We need the middle of a servo motor's case, 8,000 a year. It joins two end brackets 78 mm apart, holds the stator and sheds about 130 W to the air and the front bracket. Measure from the front end.

The stator stack is 88.1 mm in diameter and lies from 21.5 to 67.5; it goes in from the rear and reacts 7.95 N m through a 6 × 6 × 14 mm key, centred at 44.5 on top. The brackets bring spigots of 86.99 mm in front and 87.99 mm behind, each 3.4 mm long, an O-ring of 1.5 mm cord, four M4 screws at ±28.9, ±44.5 and a 2.5 mm dowel at 10.5, −47.

On top sits a terminal box with four M3 screws on a 31.75 mm square about 53.5. Three 2 mm leads come up just behind the stack, and an earth lead needs a screw under the box. M8 screws with 13 mm heads must pass along the corners at ±40.7, ±40.7. Stay within 100 mm square.

The section is the same from end to end, so I extrude it in 6063-T6, saw it and machine only the seats. No draft has to be bored away, and the cooling grooves, 1.6 mm wide and 1.4 mm deep, come free with the die.

The 85.6 mm extruded bore opens to 87 in front and 88 behind. The 0.5 mm step between them, at 21.5, is the shoulder that stops the stack. The stack is 0.1 mm tight; heating the frame by 160 °C opens it by 0.32 mm, enough to drop it in. A slot in the top takes the key, and an M3 thread behind the stack takes a set screw that keeps it on its shoulder.

Corner recesses of radius 8.5 leave about 1.2 mm round the M8 heads. The wall over the stack is 6 mm on top and 5.5 mm at its thinnest, behind the recesses. A rounded window, 13 × 5.4 mm, passes the leads. Paint covers the outside; ends, bore and the face under the box stay bare.

The part in CadQuery (millimetres):

```python
"""Frame: z runs from its front end to the rear, and y is up.

Names that end in _AT, and POWER's "at", count from the motor's mounting face, FRONT_L (17.5 mm) ahead of the frame's front end.
"""

import math
import cadquery as cq

FLANGE = 100
FRONT_L = 17.5
CASE_PCD = 106
CASE_ANGLE = 33
FRAME_L, SIDE_H, SIDE_CROWN, SIDE_R = 78, 64, 49.9, 140
FLAT_W, RECESS_R = 66, 8.5
GROOVE_W, GROOVE_DEPTH, GROOVE_PITCH, SIDE_GROOVE, TOP_GROOVE = 1.6, 1.4, 4.3, 20, 22.4
STATOR_D, FRONT_REGISTER = 88, 87  # the step between the two bores is the stack's shoulder
WINDOW_W, WINDOW_L = 13, 5.4  # way for the power leads, just behind the stack
EARTH_X, EARTH_AT = -13, 65
CASE_THREAD, BOX_THREAD = 11, 6.5  # tapped depths
CORD_SEAT = 1.15
CORD_ROOM = 2.1
DOWEL_TIGHT = 2.48
DOWEL_OUT = 2
CASE_DOWEL, CASE_DOWEL_L = (10.5, -47), 8
REGISTER_EDGE = 0.3
POWER = dict(at=71, pitch=31.75)
SHEETS = 92
SHEET_T = 0.5
STACK_AT = 39
KEY_W = 6
KEY_L = 14
KEY_PLAY = 0.04
KEY_AT = 62
STOP_X = 9.6
STOP_D = 3
STACK_L = SHEETS * SHEET_T
REAR_AT = FRONT_L + FRAME_L
STACK_END_AT = STACK_AT + STACK_L
WINDOW_AT = STACK_END_AT + WINDOW_L / 2
STOP_AT = STACK_END_AT + STOP_D / 2 + 0.1
PITCH = {3: 0.5, 4: 0.7, 5: 0.8}


def polar(radius, angle):
    return radius * math.cos(math.radians(angle)), radius * math.sin(math.radians(angle))


def four(x, y):
    return [(x, y), (-x, y), (-x, -y), (x, -y)]


CASE_HOLES = four(*polar(CASE_PCD / 2, 90 - CASE_ANGLE))
POWER_HOLES = four(POWER["pitch"] / 2, POWER["pitch"] / 2)


def bore(place, d, depth):
    """Plain holes, down from the points of a workplane."""
    return place.circle(d / 2).extrude(-depth)


def tap_drill_depth(d, depth):
    return depth + 2 * PITCH[d]


def tapped(place, d, depth):
    """Blind metric threads with their drilled run-out, down from the points of a workplane."""
    return bore(place, d, depth).union(bore(place, d - PITCH[d], tap_drill_depth(d, depth)))


def crown(y):
    """How far the crowned side stands out at the height y."""
    return SIDE_CROWN - SIDE_R + math.sqrt(SIDE_R**2 - y**2)


def case_body():
    """The section that frame and brackets share: flat above and below, crowned sides, recessed corners."""
    x, y, flat, top = crown(SIDE_H / 2), SIDE_H / 2, FLAT_W / 2, FLANGE / 2
    return (
        cq.Workplane("XY")
        .moveTo(x, -y)
        .threePointArc((SIDE_CROWN, 0), (x, y))
        .lineTo(flat, y)
        .lineTo(flat, top)
        .lineTo(-flat, top)
        .lineTo(-flat, y)
        .lineTo(-x, y)
        .threePointArc((-SIDE_CROWN, 0), (-x, -y))
        .lineTo(-flat, -y)
        .lineTo(-flat, -top)
        .lineTo(flat, -top)
        .lineTo(flat, -y)
        .close()
        .extrude(FRAME_L)
        .edges("|Z")
        .sort(lambda e: math.hypot(e.Center().x, e.Center().y))[:4]
        .fillet(RECESS_R)
    )


def register_points(d, depth):
    """A spigot's bore with the O-ring's recess at its mouth, as (radius, depth) from the face inward."""
    r = d / 2
    return [(r + CORD_ROOM, 0), (r + CORD_ROOM, CORD_SEAT), (r + REGISTER_EDGE, CORD_SEAT), (r, CORD_SEAT + REGISTER_EDGE), (r, depth)]


def grooves(points, width, height):
    """Cooling grooves along the whole frame, centred on its surface."""
    return (
        cq.Workplane("XY")
        .pushPoints(points)
        .rect(width, height)
        .extrude(FRAME_L)
        .edges("|Z")
        .fillet(0.5)
    )


def on_top(x, station):
    """The place of a hole that goes down from above, at minus x."""
    return cq.Workplane("ZX", origin=(0, FLANGE / 2, -FRONT_L)).pushPoints([(station, -x)])


# The extrusion, with its cooling grooves
frame = case_body()
for k in range(3):
    y = SIDE_GROOVE + k * GROOVE_PITCH
    frame = frame.cut(grooves(four(crown(y), y), 2 * GROOVE_DEPTH, GROOVE_W))
for k in range(2):
    x = TOP_GROOVE + k * GROOVE_PITCH
    frame = frame.cut(grooves(four(x, FLANGE / 2), GROOVE_W, 2 * GROOVE_DEPTH))

# Both registers and the stack's seat
front = register_points(FRONT_REGISTER, STACK_AT - FRONT_L)
rear = [(r, FRAME_L - z) for r, z in register_points(STATOR_D, REAR_AT - STACK_AT)]
frame = frame.cut(
    cq.Workplane("XZ")
    .polyline([(0, 0), *front, *reversed(rear), (0, FRAME_L)])
    .close()
    .revolve(360, (0, 0), (0, 1))
)

# Threads and dowel holes, the same in both ends
end = cq.Workplane("XY", origin=(0, 0, FRAME_L))
end_holes = tapped(end.pushPoints(CASE_HOLES), 4, CASE_THREAD).union(
    bore(end.pushPoints([CASE_DOWEL]), DOWEL_TIGHT, CASE_DOWEL_L - DOWEL_OUT + 1)
)
frame = frame.cut(end_holes).cut(end_holes.mirror("XY", (0, 0, FRAME_L / 2)))

# Window, key slot and holes in the top
frame = frame.cut(on_top(0, WINDOW_AT).slot2D(WINDOW_W, WINDOW_L, 90).extrude(-10))
frame = frame.cut(on_top(0, KEY_AT).slot2D(KEY_L + 2 * KEY_PLAY, KEY_W + KEY_PLAY).extrude(-10))
for x, y in POWER_HOLES:
    frame = frame.cut(tapped(on_top(x, POWER["at"] + y), 3, BOX_THREAD))
frame = frame.cut(bore(on_top(EARTH_X, EARTH_AT), 4, 10))
frame = frame.cut(bore(on_top(STOP_X, STOP_AT), STOP_D, 10))

result = frame
```
